Everything in a robot's head hangs on this part, which a neck actuator moves with up to 5.5 N m; 40 are needed a year. From the centre of that actuator's output face, which looks forward and has an 8 mm spigot and four M3 threads on an 18 mm circle, a camera 90 mm wide sits 95 mm up and 58 mm forward on M3 screws 22.5 mm aside, a 36 mm speaker lies about 80 mm up and 30 mm forward, a 44 mm microphone array is glued on 83 mm up, 44 mm back and 16 mm to the robot's right, the helmet's M3 screws come in 70 mm aside, 79 mm up, 4 mm forward and 38 mm back, and a cloth neck sleeve of 86 mm bore ends 45 mm up, centred 18 mm back. A soft face skin, 132 mm wide inside and reaching 87 mm forward at the nose, needs backing and has three buttons with 4 mm necks, 62 mm forward: two 38 mm aside, 35 mm up, and one in the middle, 15 mm down.

A face-shaped shell, a flat deck and a mounting plate point in different directions, and the loads are small. Printing them together in nylon powder saves brackets and their tolerances.

A 6 mm plate stands on the actuator's output and widens upward into the deck, with a 6 mm rib behind it. The deck is 8 mm thick, enough for the inserts that take the helmet's screws in its edges and for the speaker's 3 mm recess. A block on it lifts the camera to its height.

Under the deck a disc, 86 mm across and 4 mm high, gives the neck sleeve an edge to be glued to. A 9 mm hole passes the microphones' cable; the camera's runs up behind the deck.

The face's backing is a 2 mm shell that follows the inside of the skin. Three posts of 10 mm have 4.2 mm holes, through which the soft buttons are pulled. The shell would hide the four mounting screws, so 6.5 mm holes in line with them let a driver through before the neck sleeve and the skin go on.

The part in build123d (millimetres):

```python
"""Skull. Plate on the roll output, collar for the gaiter, deck for the sensors, and the backing of the face.
It is drawn where it stands in the robot: the centre of the actuator's output face is at (0, -8, 1495), z is up and the face looks to -y."""

import math
from bisect import bisect
from functools import cache
from itertools import accumulate
from typing import NamedTuple
from build123d import *

NECK_Z, NECK_TO_ROLL = 1440, 55  # neck pitch axis, and up to the roll axis
CLEARANCE = {2: 2.4, 2.5: 2.9, 3: 3.4, 4: 4.5, 5: 5.5, 6: 6.6, 8: 9}
HEAD = {2: (3.8, 1.5), 2.5: (4.5, 2), 3: (5.5, 2.5), 4: (7, 3), 5: (8.5, 4), 6: (10, 5), 8: (13, 6)}  # ISO 4762: head diameter, key
TORSO_DEPTH = 66
PACK_PANEL = (64, 3)
PACK_PANEL_AT = (-90, 1150)
FAN_AT = (80, 1250)
FAN_DUCT = (58, 62)
STOP_Z = 1255
STOP_D = 60
NECK_Y = 10
NECK_D = 86
SERVO_PLATE = 5
SERVO_OUT = 18
YOKE = 6
NECK_ROLL_FACE = 12
GAITER_TOP = 1540
GAITER_LAP = 4
FACE_STUDS, STUD_Y = [(-38, 1530), (38, 1530), (0, 1480)], -70  # they button the skin to its backing
DECK, DECK_THICK, DECK_HALF, HELMET_SCREWS = 1570, 8, 70, (-12, 30)
CAMERA_AT = (-66, 1590)
SPEAKER_Y = -22


class Skin(NamedTuple):
    """A smooth body in two halves. Rows are (z, x0, x1, y0, y1, n): n is 2 for an ellipse, more for a fuller section, or a pair for the two halves."""
    rows: tuple
    pull: str  # the halves part across this axis ...
    part: float  # ... here
    flat: float = 0  # half the length of a straight stretch in the middle of each half
    folds: tuple = ()  # ridges in the cloth: x, z, slant, length, width, height
    step: float = 14  # between sections
    points: int = 25  # on each half section
    armhole: int = 0  # a sleeve's sections fan out from the level to the jacket's armhole on this side


COVER = 2
POST_D = 10
FACE = Skin(((1450, -13, 13, -66, 0, 2.2), (1454, -26, 26, -80, 0, 2.2), (1464, -41, 41, -87, 0, 2), (1478, -53, 53, -89, 0, 2), (1496, -62, 62, -90, 0, 2.1), (1516, -67, 67, -90, 0, 2.2),
             (1550, -69, 69, -89, 0, 2.5), (1586, -69, 69, -86, 0, 2.6)), "y", -36, 0,
            ((0, 1556, 90, 24, 9, 11), (0, 1542, 0, 10, 8, 13), (14, 1537, 0, 6, 6, 7), (-14, 1537, 0, 6, 6, 7), (8, 1532, 0, 4, 2.5, -3), (-8, 1532, 0, 4, 2.5, -3),  # nose
             (9, 1512, -10, 14, 4, 4.5), (-9, 1512, 10, 14, 4, 4.5), (0, 1500, 0, 19, 4.5, 6.5), (0, 1506.5, 0, 30, 2, -3.5), (0, 1522, 90, 7, 3, -1.2),  # lips
             (0, 1489, 0, 17, 4, -2), (0, 1470, 0, 18, 11, 4), (42, 1548, 20, 17, 13, 3), (-42, 1548, -20, 17, 13, 3), (33, 1507, 0, 5, 6, -1.5), (-33, 1507, 0, 5, 6, -1.5)), 2.4, 61)
FACE_SKIN = 3
CLOTH = 1
BODY_Z = 925
ARMHOLE = 180
JACKET = Skin(((BODY_Z, -170, 168, -123, 146, (2.4, 2.8)), (980, -175, 171, -124, 136, 2.5), (1030, -174, 172, -126, 132, 2.5), (1070, -176, 176, -127, 131, 2.5), (1110, -190, 190, -128, 130, 2.5),
               (1200, -200, 200, -127, 130, 2.5), (1270, -203, 203, -116, 124, 2.5), (1312, -201, 201, -102, 110, 2.6), (1337, -184, 184, -89, 100, 2.8), (1349, -152, 150, -82, 95, 2.6),
               (1360, -126, 116, -78, 93, 2.6), (1374, -113, 102, -82, 97, 2.6), (1394, -106, 99, -78, 100, 2.6), (1410, -100, 97, -64, 94, 2.8), (1420, -94, 94, -54, 86, 3)), "y", 0, 66,
              ((-125, 1130, 98, 120, 12, 7), (-85, 1010, 115, 90, 12, 6), (135, 1150, 80, 110, 12, 7), (110, 975, 40, 70, 12, 6), (-60, 1270, -25, 70, 13, 4), (60, 1290, 20, 70, 13, 3),
               (-62, 1392, 100, 24, 11, 8), (10, 1384, 14, 50, 10, 6), (-30, 1345, 65, 40, 11, 6), (45, 1397, -8, 40, 8, 3)), 9, 49)


def polar(r, angle):
    return r * math.cos(math.radians(angle)), r * math.sin(math.radians(angle))


def ring_of(pcd, count=6, start=0):
    return [polar(pcd / 2, start + 360 * k / count) for k in range(count)]


def wrap(plane, *circles):
    """A face pulled tight round circles (u, v, r), taken anticlockwise; r = 0 is a sharp corner, r < 0 an inside one."""
    pairs = list(zip(circles, circles[1:] + circles[:1]))
    normals = [math.atan2(b[1] - a[1], b[0] - a[0]) - math.acos((a[2] - b[2]) / math.dist(a[:2], b[:2])) for a, b in pairs]
    on = lambda c, t: plane.from_local_coords((c[0] + c[2] * math.cos(t), c[1] + c[2] * math.sin(t)))
    edges = []
    for k, (a, b) in enumerate(pairs):
        way = math.copysign(1, a[2])
        sweep = way * (way * (normals[k] - normals[k - 1]) % math.tau)
        if a[2] and 1e-6 < abs(sweep) < math.tau - 1e-6:
            edges.append(Edge.make_three_point_arc(on(a, normals[k - 1]), on(a, normals[k] - sweep / 2), on(a, normals[k])))
        if (on(a, normals[k]) - on(b, normals[k])).length > 1e-6:
            edges.append(Edge.make_line(on(a, normals[k]), on(b, normals[k])))
    return Face(Wire(edges))


def outline(plane, *corners):
    """A face through corners (u, v) or (u, v, radius)."""
    points = [Vector(c[:2]) for c in corners]
    if sum(a.cross(b).Z for a, b in zip(points, points[1:] + points[:1])) < 0:
        return outline(plane, *corners[::-1])
    circles = []
    for k, c in enumerate(corners):
        back, on, r = (points[k - 1] - points[k]).normalized(), (points[(k + 1) % len(points)] - points[k]).normalized(), c[2] if len(c) > 2 else 0
        centre = points[k] + (back + on) * (r / back.cross(on).length) if r else points[k]
        circles.append((centre.X, centre.Y, math.copysign(r, on.cross(back).Z) if r else 0))
    return wrap(plane, *circles)


def pad(plane, u0, u1, v0, v1, r=0):
    return outline(plane, (u0, v0, r), (u1, v0, r), (u1, v1, r), (u0, v1, r))


def both_sides(*corners):
    """Corners of the right half of an outline, followed by their mirror images."""
    return *corners, *((-c[0], *c[1:]) for c in corners[::-1])


def at_y(y):
    """Sketch plane across y, with x and z as its axes."""
    return Plane.XZ.offset(-y)


def at_z(z):
    return Plane.XY.offset(z)


X, Y, Z = Vector(1, 0, 0), Vector(0, 1, 0), Vector(0, 0, 1)
UPRIGHT = (Align.CENTER, Align.CENTER, Align.MIN)


def seat(origin, normal, x_dir=None):
    """A place whose z points along normal."""
    return Plane(origin, x_dir or (Y if abs(Vector(normal).X) > 0.9 else X), normal).location


def chamfered(profile):
    """Corners (r, z) of a turned profile given as (diameter, z) or (diameter, z, chamfer)."""
    points, out = [Vector(p[0] / 2, p[1]) for p in profile], []
    for k, p in enumerate(profile):
        ends = [points[k] + (points[j % len(points)] - points[k]).normalized() * p[2] for j in (k - 1, k + 1)] if len(p) > 2 else [points[k]]
        out += [(round(e.X, 4), round(e.Y, 4)) for e in ends]
    return out


def half_section(*profile):
    return Face(Wire.make_polygon([(r, 0, z) for r, z in chamfered(profile)]))


def drilled(*steps):
    """The room of a hole that goes down from z = 0, in steps (diameter, depth)."""
    tops = [0, *(depth for _, depth in steps)]
    return Solid.revolve(half_section((0, 0), *((d, -z) for (d, depth), top in zip(steps, tops) for z in (top, depth)), (0, -tops[-1])), 360, Axis.Z)


def bored(d, depth, top=0, bottom=0):
    """The room of a fitted bore that goes down from z = 0, with lead-ins at its ends."""
    ends = [(d + 2 * top, 0), (d, -top)] if top else [(d, 0)], [(d, bottom - depth), (d + 2 * bottom, -depth)] if bottom else [(d, -depth)]
    return Solid.revolve(half_section((0, 0), *ends[0], *ends[1], (0, -depth)), 360, Axis.Z)


@cache
def screw_hole(m, depth, sink=0):
    """The room of a clearance hole, counterbored by sink."""
    return drilled(*([(HEAD[m][0] + 0.5, sink)] if sink else []), (CLEARANCE[m], depth))


def holes(tool, place, spots=((0, 0),)):
    """Cuts the room of a hole from the part in hand, at spots on a place."""
    with Locations(*(place * Pos(u, v) for u, v in spots)):
        add(tool, mode=Mode.SUBTRACT)


def even(rows, step):
    """Rows at even steps, on curves that pass through the given ones and never overshoot them."""
    flat = [(*r[:5], *(r[5] if isinstance(r[5], tuple) else (r[5], r[5]))) for r in rows]
    steps = [math.hypot(b[0] - a[0], max(abs(v - u) for u, v in zip(a[1:5], b[1:5]))) for a, b in zip(flat, flat[1:])]
    rates = [[(v - u) / h for u, v in zip(a, b)] for a, b, h in zip(flat, flat[1:], steps)]
    slopes = [rates[0], *([2 * p * q / (p + q) if p * q > 0 else 0 for p, q in zip(a, b)] for a, b in zip(rates, rates[1:])), rates[-1]]
    run, out, count = [0, *accumulate(steps)], [], max(round(sum(steps) / step), 6)
    for i in range(count + 1):
        k = min(bisect(run, s := i * run[-1] / count) - 1, len(steps) - 1)
        t, h = (s - run[k]) / steps[k], steps[k]
        out.append([(1 + 2 * t) * (1 - t) ** 2 * a + t * (1 - t) ** 2 * h * p + t * t * (3 - 2 * t) * b + t * t * (t - 1) * h * q for a, b, p, q in zip(flat[k], flat[k + 1], slopes[k], slopes[k + 1])])
    return out


def spread(fine, count):
    """Points at even steps along a line of many."""
    run = [0, *accumulate(math.dist(a, b) for a, b in zip(fine, fine[1:]))]
    spots = [(bisect(run, s := run[-1] * k / (count - 1)) - 1, s) for k in range(1, count - 1)]
    return [fine[0], *([a + (b - a) * (s - run[i]) / (run[i + 1] - run[i]) for a, b in zip(fine[i], fine[i + 1])] for i, s in spots), fine[-1]]


def ridge(x, z, x0, z0, slant, length, width, height):
    c, s = polar(1, slant)
    return height * math.exp(-(((x - x0) * c + (z - z0) * s) / length) ** 2 - (((z - z0) * c - (x - x0) * s) / width) ** 2)


def armhole(side, half, count):
    """Points on the jacket's armhole, from the armpit to the shoulder, as on the left side."""
    cut = make_panel(JACKET, half, 1, (-ARMHOLE, ARMHOLE)).faces().sort_by(Axis.X)[-(side > 0)]
    edge = max(cut.edges(), key=lambda e: e.length)
    points = [Vector(ARMHOLE, p.Y, p.Z) for p in (edge @ (k / (count - 1)) for k in range(count))]
    return points if points[0].Z < points[-1].Z else points[::-1]


@cache
def net(skin, side, inset=0):
    """Sections of one half, each a list of points, inset from the outer surface."""
    pull, across = (X, Y) if skin.pull == "x" else (Y, X)
    grid = []
    if inset:
        outer = net(skin, side)
        for i, row in enumerate(outer):
            grid.append([])
            chord = (row[-1] - row[0]).normalized()
            for j, p in enumerate(row):
                along = row[j + 1] - row[j - 1] if 0 < j < len(row) - 1 else pull * (side if j == 0 else -side)
                out = (pull * along.dot(chord) - chord * along.dot(pull)).normalized() * side
                up = outer[min(i + 1, len(outer) - 1)][j] - outer[max(i - 1, 0)][j]
                grid[-1].append(p - out * inset * min(math.hypot(1, up.dot(out) / up.dot(chord.cross(pull))), 5))
        return grid
    rows = even(skin.rows, skin.step)
    seam = armhole(skin.armhole, side, skin.points) if skin.armhole else None
    for k, (z, x0, x1, y0, y1, *n) in enumerate(rows):
        (u0, u1), deep = ((y0, y1), (x0, x1)[side > 0] - skin.part) if skin.pull == "x" else ((x0, x1), (y0, y1)[side > 0] - skin.part)
        start = across * u0 + Z * (rows[0][0] + (seam[0].Z - rows[0][0]) * k / (len(rows) - 1) if seam else z)
        chord, turns, power = across * u1 + Z * z - start, [math.pi * (1 - i / 199) for i in range(200)], 2 / n[side > 0]
        half = chord.length / 2
        fine = [(half + math.copysign(skin.flat + (half - skin.flat) * abs(math.cos(t)) ** power, math.cos(t)), round(abs(math.sin(t)), 9) ** power * deep) for t in turns]
        points = [start + chord.normalized() * u + pull * (skin.part + v) for u, v in spread(fine, skin.points)]
        lift = [sum(ridge(p.X, p.Z, *fold) for fold in skin.folds) for p in points]
        if skin.pull == "y":
            grid.append([p + pull * h * (p.Y - skin.part) / abs(deep) for p, h in zip(points, lift)])
        else:
            grid.append([p + (pull * (p.X - skin.part) / abs(deep) + across * 0.4 * (2 * p.Y - u0 - u1) / (u1 - u0)) * h for p, h in zip(points, lift)])
    if seam:
        grid = [[p + (a - b) * (k / (len(grid) - 1)) ** 4 for p, a, b in zip(row, seam, grid[-1])] for k, row in enumerate(grid)]
    return grid


def curve(points):
    return Edge.make_spline(points, parameters=list(range(len(points))))


def panel(skin, side, wall, inset=0):
    """One half as a shell, open at its parting and at both ends."""
    return Solid.make_loft([Wire([curve(a), Edge.make_line(a[-1], b[-1]), curve(b[::-1]), Edge.make_line(b[0], a[0])]) for a, b in zip(net(skin, side, inset), net(skin, side, inset + wall))])


def filled(skin, side, inset=0):
    """One half as a solid."""
    return Solid.make_loft([Wire([curve(a), Edge.make_line(a[-1], a[0])]) for a in net(skin, side, inset)])


def shrunk(skin, side, wall, low, high, folds=()):
    """The room inside one half; it runs 1 past the parting, and its ends lie low and high further in."""
    z0, z1 = skin.rows[0][0], skin.rows[-1][0]
    rows = tuple((z + low - (low + high) * (z - z0) / (z1 - z0), x0 + wall, x1 - wall, y0 + wall, y1 - wall, n) for z, x0, x1, y0, y1, n in skin.rows)
    return skin._replace(rows=rows, part=skin.part - side, folds=folds, step=max(skin.step, 6), points=25)


def block(x0, x1, y0, y1, z0, z1):
    return Solid.make_box(x1 - x0, y1 - y0, z1 - z0, Plane((x0, y0, z0)))


ON_BACK = seat((0, TORSO_DEPTH, 0), Y, -X)
BACK_OPENINGS = [((0, STOP_Z), STOP_D + 1), (PACK_PANEL_AT, PACK_PANEL[0] + 1), *(((s * FAN_AT[0], FAN_AT[1]), FAN_DUCT[0] + 1) for s in (1, -1))]


def back_openings():
    with BuildSketch(Plane(ON_BACK)) as openings:
        for spot, d in BACK_OPENINGS:
            with Locations(spot):
                Circle(d / 2)
    return openings.sketch


SERVO_FACE = SERVO_PLATE + 1
NECK_ROLL_SEAT = seat((0, -NECK_ROLL_FACE, NECK_TO_ROLL), -Y)
SERVO_HUB_SCREWS = ring_of(SERVO_OUT, 4, 45)


def servo_hub_holes(place, bore=8.02):
    holes(bored(bore, YOKE, bottom=0.3), place * Pos(0, 0, SERVO_FACE + YOKE))
    holes(screw_hole(3, YOKE), place * Pos(0, 0, SERVO_FACE + YOKE), SERVO_HUB_SCREWS)


FACE_CORE = shrunk(FACE, -1, FACE_SKIN, FACE_SKIN, -1, ((0, 1548, 90, 18, 9, 9),))
CAMERA_SCREWS = [(-22.5, CAMERA_AT[0]), (22.5, CAMERA_AT[0])]


@cache
def make_panel(skin, half, side=1, between=None):
    """One shaped panel; between gives its upright seams."""
    with BuildPart() as cloth:
        add(panel(skin, half, CLOTH))
        if between:
            add(block(*between, -300, 300, 0, 1700), mode=Mode.INTERSECT)
        if skin == JACKET and half > 0:
            extrude(back_openings(), 100, Y, mode=Mode.SUBTRACT)
    return mirror(cloth.part, Plane.YZ) if side < 0 else cloth.part


roll, top = Pos(0, NECK_Y, NECK_Z) * NECK_ROLL_SEAT, DECK + DECK_THICK
back, axis = NECK_Y - NECK_ROLL_FACE - SERVO_FACE, NECK_Z + NECK_TO_ROLL
with BuildPart() as skull:
    add(block(-80, 80, -120, 0, DECK, top))
    with Locations(*(seat((x, STUD_Y, z), -Y) for x, z in FACE_STUDS)):
        Cylinder(POST_D / 2, 40, align=UPRIGHT)
    add(filled(FACE_CORE, -1, 1.2), mode=Mode.INTERSECT)
    add(panel(FACE_CORE, -1, COVER, 0.1))
    holes(drilled((4.2, 40)), seat((0, STUD_Y, 0), Y), [(x, -z) for x, z in FACE_STUDS])
    add(block(-80, 80, -120, 0, 1400, 1469), mode=Mode.SUBTRACT)
    extrude(outline(at_z(DECK), *both_sides((60, -40), (60, -33), (DECK_HALF, -23), (DECK_HALF, 70, 30))), DECK_THICK, Z)
    extrude(wrap(at_y(back), (0, axis, 16), (28, GAITER_TOP - 3, 0), (28, DECK + 1, 0), (-28, DECK + 1, 0), (-28, GAITER_TOP - 3, 0)), YOKE, -Y)
    extrude(pad(at_z(GAITER_TOP - 1), -3, 3, back - 1, 45), DECK - GAITER_TOP + 2, Z)
    with Locations((0, NECK_Y, GAITER_TOP - GAITER_LAP)):
        Cylinder(NECK_D / 2, GAITER_LAP, align=UPRIGHT)
    add(block(-32, 32, CAMERA_AT[0] - 8, CAMERA_AT[0] + 8, top - 1, CAMERA_AT[1]))
    servo_hub_holes(roll, 8.3)
    holes(drilled((6.5, 60)), roll * Pos(0, 0, 110), SERVO_HUB_SCREWS)  # for the driver
    holes(screw_hole(3, CAMERA_AT[1] - DECK, 14), seat((0, 0, DECK), -Z), [(x, -y) for x, y in CAMERA_SCREWS])
    holes(drilled((36.2, 3), (30, DECK_THICK)), Pos(0, SPEAKER_Y - 16, top))
    holes(drilled((9, 60)), Pos(14, 42, top))  # cable way
    for s in (1, -1):
        holes(drilled((4, 7)), seat((s * DECK_HALF, 0, DECK + DECK_THICK / 2), s * X), [(y, 0) for y in HELMET_SCREWS])

result = skull.part
```
